A drone's thin sheet-metal cover is held on its top plate by two M4 screws, and must not rattle or rub there.

What is needed is a spacer for each screw:
- It fills the 3 mm gap between the plate and the cover, both flat and parallel.
- The screw passes through its middle. On top of the cover, the screw presses through a washer of 14 mm diameter.
- It has to take up vibration from the rotors, and stay soft outdoors in sun, rain and spray.
- It must not scratch the plate's black finish.
- Two go on each drone, so 48 a year.

A ring of EPDM rubber does the whole job. It damps the vibration, does not mark the finish, and keeps its softness in sun and water better than natural rubber.

The ring is cut from 3 mm sheet, so the stock's thickness sets the gap and nothing has to be moulded. Its outside diameter is 18 mm, 2 mm more all round than the 14 mm washer above, so the screw's pull lands wholly on rubber and does not dish the thin cover. The 4.5 mm hole clears an M4 screw.

The screw is tightened only until the cover sits firmly, since more would bulge the ring and bend the cover.

The model, in OpenSCAD:

```openscad
// Canopy pad.

$fn = 96;

CLEAR_4 = 4.5;
CANOPY_GAP = 3;
CANOPY_PAD_D = 18;

eps = 0.01;

module ring(outside, inside, height) {
    difference() {
        cylinder(d = outside, h = height);
        translate([0, 0, -eps])
            cylinder(d = inside, h = height + 2 * eps);
    }
}

ring(CANOPY_PAD_D, CLEAR_4, CANOPY_GAP);
```
